Four fingers of a prosthetic hand share one hinge pin across the knuckles.
- Knuckle block: 77 mm wide, in printed nylon. Measured from one side face, the first 4 mm of its bore is 2.95 mm across and must hold the pin; the rest is 3.2 mm.
- Fingers: centred 10.75, 29.25, 47.75 and 66.25 mm from that face. Each turns on the pin through 90° in a plastic bush of 3.1 mm bore, and sits in a gap 13.6 mm wide.
- The bush already holds a coil spring and sleeve in each finger, but finger and bush may hang slightly out of line in the gap when the pin goes in.
- Each finger may press on the pin with 190 N, through two lugs close to the gap's walls.
- Nothing may stick out at the sides.
- Dry indoor use; ten a year.

Bright 3 mm bar of 303 stainless already has the diameter and finish that the bushes need, so it is only sawn to 77 mm, pointed at one end and knurled at the other. That length ends flush with both sides of the block.

The point tapers to 1.4 mm over 2 mm. On its way it must find four bushes and the walls between them, and a square end would catch on each edge that hangs low. The knurled end goes in last and is pressed into the 2.95 mm seat, so the rod stands still and the bushes turn on it.

The fingers' lugs press close to the walls. With 95 N on each and an arm of about 2 mm, the rod bends with 0.19 N m: 190 / 2.65 = 72 MPa. One rod in place of four pins also keeps the knuckles in one line.

The model, in CadQuery:

```python
"""Knuckle rod, drawn about the middle of its length. Its point finds the holes and bushes; its low end is knurled, goes in last, and lies at the side face from which the brief measures."""

import cadquery as cq

KNUCKLE_HALF = 38.5
PIN_D = 3
ROD_POINT = (1.4, 2)

ROD_PROFILE = [
    (0, -KNUCKLE_HALF),
    (PIN_D / 2, -KNUCKLE_HALF),
    (PIN_D / 2, KNUCKLE_HALF - ROD_POINT[1]),
    (ROD_POINT[0] / 2, KNUCKLE_HALF),
    (0, KNUCKLE_HALF),
]

result = cq.Workplane("XZ").polyline(ROD_PROFILE).close().revolve(360, (0, 0, 0), (0, 1, 0))
```
